The back-up battery of a freezer is changed through an opening in the front panel of the machine deck, every few years. Please design the cover for it, 3,000 a year.

The opening is 260 mm wide and 240 mm high with 6 mm corner radii. From its lower left corner, the panel has holes for four 4.2 mm tapping screws at x = -10 and 270 mm and z = 10 and 230 mm. The panel is flat for at least 100 mm to both sides and 45 mm below.

A fan pushes warm air into the deck behind the panel, while the condenser draws its air from the space in front. The two must not mix through this opening. A hinged grille hides the cover and leaves about 75 mm in front of it.

The cover has to be earthed through one of its screws, since mains cables run behind it.

Warm air that escaped here would go straight back into the condenser, so the plate overlaps the opening by 20 mm all round: 300 × 280 mm. The screws then lie in the middle of the side laps and pull them flat on the panel.

It is a plain plate of 1.2 mm DC01, laser-cut and powder-coated. It carries no load and is hidden by the grille, so folded edges would only add work. The corners have a 26 mm radius, which keeps the lap even round the opening's 6 mm corners and leaves no sharp points for the hand that changes the battery.

Four 5 mm holes give the 4.2 mm screws 0.4 mm of play each way, enough for small errors between two cut sheets. A toothed washer under one screw head bites through the paint and earths the plate, so no area has to be masked.

CAD program (FreeCAD, mm):

```python
"""Battery hatch, seen from inside the deck. The opening's lower left corner lies at x = 170, y = 140; y points up, and the panel's front face is z = 0."""

import FreeCAD as App
import Part
from FreeCAD import Vector


def grid(xs, ys):
    return [(x, y) for x in xs for y in ys]


COVER_T = 1.2
HATCH, HATCH_LAP, HATCH_HOLES = (170, 430, 140, 380, 6), 20, grid((160, 440), (150, 370))  # the battery is changed through it

x0, x1, y0, y1, r = HATCH
hatch = Part.makeBox(
    x1 - x0 + 2 * HATCH_LAP,
    y1 - y0 + 2 * HATCH_LAP,
    COVER_T,
    Vector(x0 - HATCH_LAP, y0 - HATCH_LAP, -COVER_T),
)
corners = [e for e in hatch.Edges if e.BoundBox.ZLength > COVER_T / 2]
hatch = hatch.makeFillet(r + HATCH_LAP, corners)

holes = [Part.makeCylinder(5 / 2, COVER_T + 2, Vector(x, y, -COVER_T - 1)) for x, y in HATCH_HOLES]
hatch = hatch.cut(holes)

result = hatch
Part.show(result)
```
